This strut joins a model aircraft's nose to its steering block, and three are needed a year. Both ends enter plastic sockets with a 15.3 mm bore: the upper is 98 mm deep and the lower 42 mm, with 218 mm between their mouths. M3 bolts cross the strut spanwise, 30 mm and 267 mm above its lower end. The nose tyre touches the ground 156 mm below that end, where a rough landing can push sideways with 46 N. A separate stay braces the steering block fore and aft. The strut is exposed to weather and stones.

Sideways, nothing else is sure to help, so I treat the strut as a cantilever from the upper socket. Its worst section is at the upper bolt hole, 423 mm above the ground contact: 46 N x 423 mm = 19.5 N m.

A 15 x 1.5 mm aluminium tube has a section modulus of 134 mm³ once the 3.4 mm hole is taken out of its sides. The stress is then 146 MPa, against a yield of about 276 MPa.

The length is 98 + 218 + 42 = 358 mm. Drawn tube only needs sawing to length and drilling in a jig, which keeps the two holes parallel. Because the holes run spanwise, they lie on the neutral axis when a landing bends the leg fore and aft. Anodising protects the exposed surface.

CAD program (build123d, mm):

```python
"""Nose leg."""

from functools import cache
from build123d import *

M3_HOLE = 3.4
LEG_D = 15
LEG_WALL = 1.5
NOSE_LEG_TOP = 24
NOSE_COLLAR_H = -67
LEG_SUNK = 42
BLOCK_TOP = -292
BLOCK_BOLT_H = -304
CUT = Mode.SUBTRACT


def tube(diameter, wall, length, holes=()):
    """Along z from 0. holes: (z, axis) of M3 cross bolts, and the diameter of one that is wider."""
    with BuildPart() as part:
        with BuildSketch():
            Circle(diameter / 2)
            Circle(diameter / 2 - wall, mode=CUT)
        extrude(amount=length)
        for z, axis, *wider in holes:
            with Locations((0, 0, z)):
                Cylinder(max([M3_HOLE, *wider]) / 2, 2 * diameter, rotation=(0, 90, 0) if axis == "X" else (90, 0, 0), mode=CUT)
    return part.part


NOSE_LEG_BOTTOM = BLOCK_TOP - LEG_SUNK
NOSE_LEG_L = NOSE_LEG_TOP - NOSE_LEG_BOTTOM
NOSE_LEG_HOLES = [(h - NOSE_LEG_BOTTOM, "X") for h in (BLOCK_BOLT_H, NOSE_COLLAR_H)]


@cache
def make_nose_leg():
    return tube(LEG_D, LEG_WALL, NOSE_LEG_L, NOSE_LEG_HOLES)


result = make_nose_leg()
```
